Front half of a tilting camera head under a toy drone. Datum: the split plane z = 0 through the tilt axis x; z forward, y up.

- Back half: 35 mm square, corners 3.5 mm; three tabs reach 1.5 mm in, just inside the walls. Two 1.4 x 5 mm screws come from behind at (-11, -11) and (11, 11).
- Camera: 26 mm square board, front face at z 0; 10 mm square holder to z 7.2; 8 mm lens to z 14.8. Leave it 35° of view to each side.
- Trunnion: 6 mm, fixed, through the wall at x -17.5. An O-ring on it, 1.5 mm thick, lies against a fixed collar at x -15.4 and rubs on the wall's inside; the head closes round both.
- Stop: fixed 2.4 mm peg, 10 mm above the axis when the head is level.
- Lead: grommet with a 4 mm waist, on the axis at x +17.5.
- Ground lies 28.5 mm below the axis; keep 4 mm clear when tilted 45° down.

The split runs through the tilt axis, so trunnion, O-ring and lead are simply laid in and the head is closed round them. Each rim has its part of every side opening, formed by the core, and the mould needs no slides. ABS gives a clean visible face at 0.9 mm.

Next to the trunnion the wall thins to 0.5 mm at the rim. This wedge slips in behind the O-ring and squeezes it as the halves come together. Above it, a notch 1.2 mm deep meets the peg when the head is level.

The box is only 7.5 mm deep, and a hollow stepped ring carries on over the lens to z 18.5. Ring length and radius together set the clearance: at 45° it reaches (18.1 + 14) / 1.414 = 22.7 mm down, 5.8 mm off the ground. The 4.4 mm hole leaves the view free, and the front round it is dished.

Two bosses with 4.8 mm deep pilot holes take the screws.

The model, in CadQuery:

```python
"""Camera front."""

import math
import cadquery as cq

WALL = 0.9
PIN_DRAFT = 0.6  # bosses, ribs and cores
PILOT_D = 1.1
BOSS_D = 2.9
PILOT_DEPTH = 4.8
TILT = 45
HEAD = 35
HEAD_R = 3.5
HEAD_FRONT = 7.5
LENS_RING = [(16.2, 7.4), (14.7, 8.2), (14.2, 9.8), (14, 18.1), (13.6, 18.5), (11.8, 18.5), (11.7, 18), (11.1, 18), (7, 15), (6.1, 15), (6, 16.3), (3.9, 16.3), (3.8, 15.9), (0, 15.9)]  # r, z
LENS_ROOM = [(15.7, 6.5), (14, 7.5), (13.3, 9.6), (13.1, 17.1), (11.4, 17.1), (7.3, 14.1), (5.2, 14.1), (5.1, 15), (0, 15)]
LENS_HOLE_D = 4.4
TRUNNION_D = 6
WEDGE_TIP, WEDGE_L, WEDGE_W = 0.5, 1.8, 10  # the rims thin to a wedge that slips in behind the O-ring and squeezes it
STOP_PEG_D, STOP_PEG_R = 2.4, 10
MODULE_HOLE = 11
RELIEF_HOLE_D = 4


def tan(degrees):
    return math.tan(math.radians(degrees))


def post(d, high, draft=PIN_DRAFT):
    """A round boss or core pin, d across at z = 0, that narrows upward (or widens, with a negative draft)."""
    return cq.Solid.makeCone(d / 2, d / 2 - high * tan(draft), high)


def pad(length, width, radius, high, draft=PIN_DRAFT):
    """The same with a rectangular section and round corners."""
    less = high * tan(draft)
    foot = cq.Sketch().rect(length, width).vertices().fillet(radius)
    top = cq.Sketch().rect(length - 2 * less, width - 2 * less).vertices().fillet(radius - less)
    return cq.Workplane("XY").placeSketch(foot, top.moved(cq.Location((0, 0, high)))).loft(ruled=True)


def turned(profile):
    """A body of revolution about z, from the (r, z) of its outline."""
    return (
        cq.Workplane("XZ")
        .polyline([(0, profile[0][1]), *profile[:-1], profile[-1]])
        .close()
        .revolve(360, (0, 0, 0), (0, 1, 0))
    )


CAMERA_SCREWS = [(-MODULE_HOLE, -MODULE_HOLE), (MODULE_HOLE, MODULE_HOLE)]


def at_screws(solid):
    return cq.Workplane("XY").pushPoints(CAMERA_SCREWS).eachpoint(solid)


def camera_front_room():
    return pad(HEAD - 2 * WALL, HEAD - 2 * WALL, HEAD_R - WALL, HEAD_FRONT - WALL, 1).union(turned(LENS_ROOM))


def tilt_notches():
    """In the head's right wall: the trunnion's bearing, and the window whose ends stop the peg at level and at full tilt."""
    reach = STOP_PEG_R * math.sin(math.radians(TILT)) + STOP_PEG_D / 2
    foot, top = STOP_PEG_R * math.cos(math.radians(TILT)) - STOP_PEG_D / 2 - 0.3, STOP_PEG_R + STOP_PEG_D / 2 + 0.3
    notches = (
        cq.Workplane("YZ", origin=(-HEAD / 2 - 1, 0, 0))
        .circle(TRUNNION_D / 2 + 0.1)
        .polyline([(foot + 0.12, -reach), (top - 0.12, -reach), (top, 0), (top - 0.03, STOP_PEG_D / 2), (foot + 0.03, STOP_PEG_D / 2), (foot, 0)])
        .close()
        .extrude(WALL + 1.5)
    )
    # The lead-in behind the O-ring
    sections = [
        cq.Sketch().rect(WALL, WEDGE_W - 0.1 * abs(z)).moved(cq.Location((thick - HEAD / 2 + WALL / 2, 0, z)))
        for z, thick in ((-WEDGE_L, WALL + 0.05), (0, WEDGE_TIP), (WEDGE_L, WALL + 0.05))
    ]
    return notches.union(cq.Workplane("XY").placeSketch(*sections).loft(ruled=True))


def lead_notches():
    """Half in each rim, so that the lead is laid in with its grommet and plug already on it."""
    return cq.Workplane("YZ", origin=(HEAD / 2 + 1, 0, 0)).circle(RELIEF_HOLE_D / 2).extrude(-(WALL + 1.5))


room = camera_front_room().cut(at_screws(post(BOSS_D + 0.2, HEAD_FRONT + 1, -PIN_DRAFT)))
lens_hole = cq.Workplane("XY", origin=(0, 0, HEAD_FRONT)).circle(LENS_HOLE_D / 2).extrude(HEAD - HEAD_FRONT)

result = (
    pad(HEAD, HEAD, HEAD_R, HEAD_FRONT, 1)
    .faces(">Z")
    .edges()
    .fillet(0.6)
    .union(turned(LENS_RING))
    .cut(room)
    .cut(at_screws(post(PILOT_D + 0.05, PILOT_DEPTH)))
    .cut(lens_hole)
    .cut(tilt_notches())
    .cut(lead_notches())
)
```
